As a welding robot's lower arm swings through 245°, a ribbed cable hose 22 mm across sweeps past the arm's shoulder hub, where twelve M10 screw heads lie in 18 mm spot faces on a 104 mm circle, 1 mm below the floor. We need a guard over those pockets, 1,200 a year, that lets the hose slide by and keeps spatter out. Taking the hub's centre as datum, the floor is flat to 127 mm across and has three M4 threads on a 48 mm circle at 30°, 150° and 270°; at 90° on the same circle stands a grease plug with a 13 mm head, which must come out with the guard in place.

Because the screw heads lie below the floor, the guard can be a plain flat disc with nothing formed in it. I take 2 mm S235, laser cut, tumbled so that no sharp edge meets the hose, and painted.

The diameter is caught between two limits. The spot faces reach out to 122 mm and the flat floor ends at 127 mm, so 124 mm covers every pocket by 1 mm and still lies flat.

Three 4.5 mm holes take the M4 screws. A fourth hole of 15 mm goes round the grease plug, with 1 mm to spare about its head, so the joint can be greased without taking the guard off.

The model, in FreeCAD:

```python
"""J2 hub cover."""

import math
import FreeCAD as App
import Part
from FreeCAD import Vector

CLEAR = {3: 3.4, 4: 4.5, 5: 5.5, 6: 6.6, 8: 9, 10: 11, 16: 18}  # ISO 273
SINK = {3: 6.5, 4: 8, 5: 10, 6: 11, 8: 15, 10: 18, 16: 34}  # counterbores and spot faces
HUB_COVERS, HUB_COVER_THICK = (124, 92), 2  # over the screws of J2 and J3, where the hoses sweep past
ARM_GREASE_WAY = [(0, 24)]


def polar(r, angle, x=0, y=0):
    return x + r * math.cos(math.radians(angle)), y + r * math.sin(math.radians(angle))


def ring(circle, count, first=None):
    """Points on a bolt circle; they straddle the x axis unless the first one's angle is given."""
    return [polar(circle / 2, (180 / count if first is None else first) + 360 * k / count) for k in range(count)]


def rods(z, points, d, high):
    """Round bosses, or plain holes, from the height z upwards."""
    return [Part.makeCylinder(d / 2, high, Vector(x, y, z)) for x, y in points]


HUB_COVER_SCREWS = ring(48, 3, 30)
d = HUB_COVERS[0]

cover = Part.makeCylinder(d / 2, HUB_COVER_THICK)
holes = rods(-1, HUB_COVER_SCREWS, CLEAR[4], HUB_COVER_THICK + 2)
holes += rods(-1, ARM_GREASE_WAY, SINK[8], HUB_COVER_THICK + 2)
for hole in holes:
    cover = cover.cut(hole)

result = cover
Part.show(result)
```
